This is the foot of a 20 kg robot arm. It stands on a flat stand and carries the arm's first, vertical joint. Heights are from the stand, angles about the joint's axis.
- Stand: six M10 screws on Ø210, from 0° every 60°; two Ø8 dowels on that circle at 30° and 150°.
- Joint: a Ø161.9 spigot reaching from 133.4 down to 117, with a Ø5 clocking pin at 90° and 24 radial M5 countersunk screws, both at 125. A 14.7 wide rubber band covers them above 119, where the outside is Ø180; the joint's housing turns from 134 up. A 1 mm O-ring seals the spigot's lower corner.
- A cable socket, M20 x 1.5 and 22 across flats, enters level at 270°, close to the stand. Its leads rise into the joint.
- Underneath: a Ø194 x 1.5 cover with six M3 screws on Ø185, over a foam ring squeezed to 1.35. Nothing may touch the stand.
- Tilting moment 841 N·m; foot within a 300 square; IP54; 500 a year.

The moment puts 2 × 841 / (6 × 0.105) = 2.7 kN on the worst stand screw, which is easy for M10. The shape is a hollow flare from Ø180 down to a rounded square foot, 240 across and 14 thick. At 500 a year I sand cast it in A356 round a core and machine only the seats and holes.

Six open pockets give the screw heads and the key room from outside, and leave nearly 10 mm of wall to the inside. The top is bored Ø162, with a slot for the pin and 24 countersinks. The room below it narrows to Ø154, which leaves a ledge for the O-ring.

The sole's recess is 2.2 deep, so a 1.5 cover stays 0.7 clear of the stand. A 30 wide notch lets the cable socket seat on a flat. Its axis is 16 up, which leaves 2.4 mm of metal between the thread and the recess.

The part in CadQuery (millimetres):

```python
"""Base."""

import math
import cadquery as cq

SHOULDER_HEIGHT = 230
LEAD_IN = 0.5
PITCH = {3: 0.5}
CLEARANCE = {5: 5.5}
SUNK_HEAD = {5: 11.2}  # ISO 10642
SEAM_GAP = 0.6
HEAD_SINK = 0.1
SLOT_PLAY = 0.1
SHOULDER_SEAM = dict(band=15, seat=88, bore=81, room=77, floor=-2, screw=(5, 16), count=24, level=6, pin=(5, 12))
GASKET_SQUEEZED = 1.35
SHOULDER = dict(front=-96)
BASE_TOP, FOOT_T = SHOULDER_HEIGHT + SHOULDER["front"] - SHOULDER_SEAM["band"], 14
BASE_FOOT, SOLE_EDGE = (120, 2.6), 0.5
BASE_ROWS = ((FOOT_T, 119.5, 2.6), (36, 107.5, 2.42), (60, 97.5, 2.22), (88, 92, 2.06), (BASE_TOP, 90, 2))
BASE_BOLTS, BASE_BOLT_CIRCLE, BASE_BOLT_HOLE, BASE_SPOT, BASE_SPOT_DEPTH = 6, 105, 11, 18, 1.5  # for M10
POCKET_R, POCKET_FLARE = 11.5, 22
BASE_ROOM, BASE_DOWEL, BASE_DOWEL_DEPTH, BASE_DOWEL_ANGLES = 84, 8, 10, (30, 150)
BASE_COVER = dict(r=97, t=1.5, seat=2.2, rebate=88, circle=92.5, screw=(3, 8), count=6)  # on a foam ring, sunk so deep that the highest DIN 965 head clears the stand
INLET_Z, INLET_SEAT, INLET_NOTCH = 16, 99, 30
INLET_SOCKET = dict(thread=20)


def sin(angle):
    return math.sin(math.radians(angle))


def cos(angle):
    return math.cos(math.radians(angle))


def evenly(count, start=0):
    return [start + 360 * k / count for k in range(count)]


def on_circle(radius, z, angles):
    return cq.Workplane("XY", origin=(0, 0, z)).pushPoints([(radius * cos(a), radius * sin(a)) for a in angles])


def revolved(points, z=0):
    """Corners (r, z), turned about the axis."""
    return cq.Workplane("XZ", origin=(0, 0, z)).polyline(points).close().revolve(360, (0, 0, 0), (0, 1, 0))


def thread_depths(d, engaged):
    """Depth of the thread and of its core hole, for a screw that goes in so far."""
    return round(engaged + 2 * PITCH[d], 1), round(engaged + 5 * PITCH[d], 1)


def countersink_d(d):
    return SUNK_HEAD[d] + 2 * HEAD_SINK


def seam_countersinks(seam, z):
    d, through = seam["screw"][0], seam["seat"] - seam["bore"] + 1
    hole, cone, run_out = CLEARANCE[d] / 2, countersink_d(d) / 2, 0.6  # in a seam it runs out into the shoulder, under the band
    cutter = (
        cq.Workplane("XZ")
        .polyline([(run_out, 0), (run_out, cone + run_out), (hole - cone, hole), (-through, hole), (-through, 0)])
        .close()
        .revolve(360, (0, 0, 0), (1, 0, 0))
        .val()
    )
    return (
        cq.Workplane("XY", origin=(0, 0, z + seam["level"]))
        .polarArray(seam["seat"], 180 / seam["count"], 360, seam["count"])
        .eachpoint(lambda place: cutter.moved(place), True)
    )


def slot_floor(seam):
    return seam["level"] - seam["pin"][0] / 2 - 0.5


def socket(body, seam, z):
    """Adds the band's seat at that height, and cuts the bore, the pin's slot and the countersinks."""
    end, r = seam["band"] - SEAM_GAP, seam["bore"]
    seat = cq.Workplane("XY", origin=(0, 0, z)).circle(seam["seat"]).extrude(end)
    bore = revolved([(0, seam["floor"]), (r, seam["floor"]), (r, end - LEAD_IN), (r + 2 * LEAD_IN, end + LEAD_IN), (0, end + LEAD_IN)], z)
    slot = (
        cq.Workplane("XY", origin=(0, seam["seat"], z + slot_floor(seam)))
        .box(seam["pin"][0] + SLOT_PLAY, 20, seam["band"], centered=(True, True, False))
    )
    return body.union(seat).cut(bore).cut(slot).cut(seam_countersinks(seam, z))


def base_outline(z, half, fullness):
    reach = lambda a: half / (abs(cos(a)) ** fullness + abs(sin(a)) ** fullness) ** (1 / fullness)
    points = [cq.Vector(reach(a) * cos(a), reach(a) * sin(a), z) for a in evenly(48, 30)]
    return cq.Wire.assembleEdges([cq.Edge.makeSpline(points, periodic=True, parameters=list(range(49)))])


def bolt_pocket():
    """A round end and two flared flanks, with drafted walls and a rounded floor edge."""
    height, draft, rounding = BASE_TOP - FOOT_T, 1.2, 2.2
    setback = rounding * math.tan(math.radians((90 - draft) / 2))
    plane = cq.Plane(
        origin=(0, 0, FOOT_T + BASE_SPOT_DEPTH),
        xDir=(-sin(POCKET_FLARE), cos(POCKET_FLARE), 0),
        normal=(cos(POCKET_FLARE), sin(POCKET_FLARE), 0),
    )

    def profile(inner):
        return (
            cq.Workplane(plane)
            .moveTo(inner, 0)
            .lineTo(POCKET_R - setback, 0)
            .tangentArcPoint((POCKET_R + setback * sin(draft), setback * cos(draft)), relative=False)
            .lineTo(POCKET_R + height * math.tan(math.radians(draft)), height)
            .lineTo(inner, height)
            .close()
        )

    end = profile(0).revolve(180 - 2 * POCKET_FLARE, (0, 0, 0), (0, 1, 0))
    flank = profile(-POCKET_R).extrude(40)  # reaches past the middle, to meet the other flank
    return end.union(flank).union(flank.mirror("XZ"))


def base_body():
    """The flared body, from its sole up to the band, with the bolt pockets."""
    rows = [base_outline(*row) for row in BASE_ROWS]
    foot = base_outline(0, *BASE_FOOT)
    lofts = cq.Solid.makeLoft([foot, rows[0]], True), cq.Solid.makeLoft(rows)
    sides = [face for loft in lofts for face in loft.Faces() if face.geomType() != "PLANE"]
    shell = cq.Shell.makeShell([cq.Face.makeFromWires(foot), *sides, cq.Face.makeFromWires(rows[-1])])
    body = cq.Workplane(obj=cq.Solid.makeSolid(shell).fix())

    pocket = bolt_pocket().val()
    pockets = cq.Workplane("XY").polarArray(BASE_BOLT_CIRCLE, 0, 360, BASE_BOLTS).eachpoint(lambda place: pocket.moved(place), True)
    return body.cut(pockets)


def base_room(z0, z1):
    room = SHOULDER_SEAM["room"]
    return revolved([(0, z0), (BASE_ROOM, z0), (BASE_ROOM, 0), (BASE_ROOM - 2, 85), (room, 105), (room, z1), (0, z1)])


def sole_recess():
    r, seat, rebate = BASE_COVER["r"] + 0.3, BASE_COVER["seat"], BASE_COVER["rebate"]
    top = seat + GASKET_SQUEEZED
    return revolved([(0, 0), (r, 0), (r, seat), (rebate, seat), (rebate, top), (0, top)])


COVER_ENGAGED = BASE_COVER["screw"][1] + HEAD_SINK - BASE_COVER["t"]


def make_base():
    base = base_body().cut(base_room(-1, BASE_TOP + 1)).cut(sole_recess())

    d = BASE_COVER["screw"][0]
    thread, core = thread_depths(d, COVER_ENGAGED)
    cover_screws = on_circle(BASE_COVER["circle"], BASE_COVER["seat"], evenly(BASE_COVER["count"]))
    base = base.cut(cover_screws.circle(d / 2).extrude(thread))
    base = base.cut(cover_screws.circle((d - PITCH[d]) / 2).extrude(core))

    base = socket(base, SHOULDER_SEAM, BASE_TOP)

    bolts = evenly(BASE_BOLTS)
    base = base.cut(on_circle(BASE_BOLT_CIRCLE, FOOT_T, bolts).circle(BASE_SPOT / 2).extrude(5))
    base = base.cut(on_circle(BASE_BOLT_CIRCLE, 0, bolts).circle(BASE_BOLT_HOLE / 2).extrude(FOOT_T))
    base = base.cut(on_circle(BASE_BOLT_CIRCLE, 0, BASE_DOWEL_ANGLES).circle(BASE_DOWEL / 2).extrude(BASE_DOWEL_DEPTH))

    # notch of the cable inlet
    notch = (
        cq.Workplane("XZ", origin=(0, -INLET_SEAT, INLET_Z))
        .center(0, -INLET_NOTCH / 2)
        .slot2D(2 * INLET_NOTCH, INLET_NOTCH, 90)
        .extrude(30)
    )
    base = base.cut(notch)
    base = base.newObject(base.faces("<Z").val().outerWire().Edges()).chamfer(SOLE_EDGE)

    inlet = (
        cq.Workplane("XZ", origin=(0, -INLET_SEAT, INLET_Z))
        .circle(INLET_SOCKET["thread"] / 2)
        .extrude(-(INLET_SEAT - BASE_ROOM + 2))
    )
    return base.cut(inlet)


result = make_base()
```
